Carrier for the works of a mains ozone generator, 4,000 a year, in damp air with ozone. Datum: middle of the floor's underside; x right, y rearward, z up.

- Lid: inverted U, 164.2 wide inside, bend radius 3.5, underside z 207.1, ends y ±133. M4 screws each side at (y, z): ±119, 159; ±119, 42; ±90, 8. They carry a 120 N lift.
- Front, z 49: rocker cut-out 13 x 19.2 high, x −46; 10 mm lamp, −4.5; timer, +46, 6 mm shaft, 3.9 mm screws 64 apart vertically; it turns 270° clockwise from zero at the bottom for 120 minutes, with a dot every 10 minutes round its 34 mm knob.
- Air outlet: 6,000 mm² about z 135, gaps under 6.
- Rear: fan bore 115 at z 135, M4 on a 105 square; inlet cut-out 27.5 x 32 high, z 35.
- Floor (x, y): M3 feet ±60, ±92; M4 supplies ±47, −49.5 and ±47, 69.5; M3 strip −18, −78 and 2, −78; M4 earth ±28, 98.

Front, floor and rear are one U of 1 mm stainless 304, so the walls need no joints and the lid closes the rest. With so many holes and 4,000 a year, I have it turret punched and then folded.

Flanges 16 mm wide turn in along the sides to take the lid's screws. The outside width is 164 mm, which leaves the lid 0.2 of play. The top corners are cut back 3.5 mm to clear the lid's bends, and the end walls stand 6 mm inside its ends.

A 1 mm sheet holds barely one and a half M4 threads. Collars 1.1 mm high bring the length to 2.1 mm, three pitches of 0.7. The lid, feet, supplies and terminal strip all screw into such collars, so none needs a nut.

The outlet is 48 slots of 30 x 5 mm, 6,940 mm² in all. At 8 mm pitch, 3 mm of metal remains between them.

The timer's dots stand 22.5° apart, a twelfth of its 270° turn. A round 22° would add up over the eleven steps down from 120 minutes: the 10 minute dot would be 5.5° out, and the timer would run 12.4 minutes from there.

The model, in CadQuery:

```python
"""Chassis. Front, floor and rear in one U, with flanges turned in.
The origin lies on the ground under the feet, 10 mm below the floor's underside, so each z is 10 more than in the brief."""

import cadquery as cq

WIDTH, DEPTH, HEIGHT = 166, 266, 208
SHEET = 1
COVER_BEND, CHASSIS_BEND = 3.5, 1  # inside radii
OVERHANG = 6  # the cover projects past the end walls
FLANGE, FLANGE_GAP = 16, 0.5
NOTCH = COVER_BEND  # corner relief of the chassis
COLLAR = 1.1  # height of the tapped collars
M3 = 3
M4 = 4
M4_CLEAR = 4.5
FLOOR = 10
TOP = FLOOR + HEIGHT
HALF_W, HALF_D = WIDTH / 2 - SHEET, DEPTH / 2 - OVERHANG  # outside of the chassis
SCREW_IN = 8  # from the chassis edge to the cover screws
SIDE_SCREWS = [(side * y, z) for side in (-1, 1) for y, z in ((HALF_D - SCREW_IN, 169), (HALF_D - SCREW_IN, 52), (90, FLOOR + SCREW_IN))]
FEET = [(x, y) for x in (-60, 60) for y in (-92, 92)]
VENT_L, VENT_W, VENT_COLUMN, VENT_ROW, VENT_Z = 30, 5, 35, 8, 145
VENT_COLUMNS = [((k - 1.5) * VENT_COLUMN, rows) for k, rows in enumerate((10, 14, 14, 10))]
CONTROL_X, CONTROL_Z = 46, 59
LAMP_X = -4.5  # midway between the rims of rocker and knob
ROCKER_CUT = (13, 19.2)
LAMP_HOLE, SHAFT_HOLE, TIMER_PITCH = 10.2, 8, 64
TIMER_TURN = 270
DIAL_R, DIAL_STEP, DIAL_DEPTH = 20, TIMER_TURN / 12, 0.2  # one step is 10 of the 120 minutes
DIAL_DOTS = [(-90 - TIMER_TURN + k * DIAL_STEP, 2.4 - k // 3 * 0.4) for k in range(12)]  # angle and diameter, from 120 minutes down to 10
FAN_PITCH = 105
FAN_BORE = 115
FAN_HOLE = FAN_BORE - 1  # the largest punch
FAN_SCREWS = [(x * FAN_PITCH / 2, y * FAN_PITCH / 2) for x in (-1, 1) for y in (-1, 1)]
INLET_CUT, INLET_Z = (27.5, 32), 45  # cut-out of an IEC 60320 C14 inlet with fuse
STUDS = [(28, 98), (-28, 98)]  # one for the inlet's earth wire, one for those of fan and heat sinks
STRIP_X = -8
STRIP_Y = -78
STRIP_PITCH = 10
STRIP_SCREWS = [(STRIP_X + x * STRIP_PITCH, STRIP_Y) for x in (-1, 1)]
EAR_PITCH = 119
SUPPLY_X, SUPPLY_Y = 47, 10
FRONT = cq.Plane(origin=(0, -HALF_D, 0), xDir=(1, 0, 0), normal=(0, -1, 0))
REAR = cq.Plane(origin=(0, HALF_D, 0), xDir=(-1, 0, 0), normal=(0, 1, 0))
EAR_SCREWS = [(x, SUPPLY_Y + y * EAR_PITCH / 2) for x in (SUPPLY_X, -SUPPLY_X) for y in (-1, 1)]

top, inner = TOP - SHEET, HALF_D - FLANGE
outside, cavity = [
    cq.Workplane(origin=(0, 0, (FLOOR + top) / 2))
    .box(2 * (HALF_W - wall), 2 * (HALF_D - wall), top - FLOOR - 2 * wall)
    .edges()
    .fillet(CHASSIS_BEND + SHEET - wall)
    for wall in (0, SHEET)
]
chassis = (
    outside.cut(cavity)
    .cut(cq.Workplane(origin=(0, 0, FLOOR + FLANGE)).box(WIDTH, 2 * inner, HEIGHT, centered=(True, True, False)))
    # the rear wall has no top flange
    .cut(cq.Workplane(origin=(0, inner + FLANGE / 2 - SHEET, top)).box(2 * (HALF_W - NOTCH), FLANGE, 2 * NOTCH))
    .union(cq.Workplane(origin=(0, HALF_D - SHEET / 2, top - NOTCH / 2)).box(2 * (HALF_W - NOTCH), SHEET, NOTCH))
)
for side in (-1, 1):
    chassis = chassis.cut(cq.Workplane(origin=(side * HALF_W, 0, top)).box(2 * NOTCH, DEPTH, 2 * NOTCH))
    for end in (-1, 1):
        chassis = chassis.cut(
            cq.Workplane(origin=(side * HALF_W, end * HALF_D, FLOOR)).box(2 * NOTCH, 2 * FLANGE, 2 * NOTCH)
        ).cut(
            cq.Workplane(origin=(side * HALF_W, end * (inner - FLANGE_GAP / 2), FLOOR)).box(2 * NOTCH, FLANGE_GAP, 2 * FLANGE)
        )

for x, rows in VENT_COLUMNS:
    chassis = chassis.cut(
        cq.Workplane(FRONT).center(x, VENT_Z).rarray(1, VENT_ROW, 1, rows).slot2D(VENT_L, VENT_W).extrude(-SHEET)
    )
timer = cq.Workplane(FRONT).center(CONTROL_X, CONTROL_Z)
chassis = (
    chassis.cut(cq.Workplane(FRONT).center(-CONTROL_X, CONTROL_Z).rect(*ROCKER_CUT).extrude(-SHEET))
    .cut(cq.Workplane(FRONT).center(LAMP_X, CONTROL_Z).circle(LAMP_HOLE / 2).extrude(-SHEET))
    .cut(timer.circle(SHAFT_HOLE / 2).extrude(-SHEET))
    .cut(timer.rarray(1, TIMER_PITCH, 1, 2).circle(M4_CLEAR / 2).extrude(-SHEET))
)
for angle, d in DIAL_DOTS:
    chassis = chassis.cut(timer.polarArray(DIAL_R, angle, 360, 1).circle(d / 2).extrude(-DIAL_DEPTH))

fan = cq.Workplane(REAR).center(0, VENT_Z)
floor = cq.Workplane(origin=(0, 0, FLOOR))
chassis = (
    chassis.cut(fan.circle(FAN_HOLE / 2).extrude(-SHEET))
    .cut(fan.pushPoints(FAN_SCREWS).circle(M4_CLEAR / 2).extrude(-SHEET))
    .cut(cq.Workplane(REAR).center(0, INLET_Z).rect(*INLET_CUT).extrude(-SHEET))
    .cut(floor.pushPoints(STUDS).circle(M4_CLEAR / 2).extrude(SHEET))
)

floor_inside = cq.Workplane(origin=(0, 0, FLOOR + SHEET))
collars = [  # thread, face and direction in which its screws enter, and their places
    (M4, cq.Workplane("YZ", origin=(-HALF_W, 0, 0)), 1, SIDE_SCREWS),
    (M4, cq.Workplane("YZ", origin=(HALF_W, 0, 0)), -1, SIDE_SCREWS),
    (M3, floor, 1, FEET),
    (M4, floor_inside, -1, EAR_SCREWS),
    (M3, floor_inside, -1, STRIP_SCREWS),
]
for thread, face, direction, places in collars:
    length = direction * (SHEET + COLLAR)
    chassis = chassis.union(
        face.pushPoints(places).circle((thread + SHEET) / 2).extrude(length)
    ).cut(
        face.pushPoints(places).circle(thread / 2).extrude(length)
    )

result = chassis
```
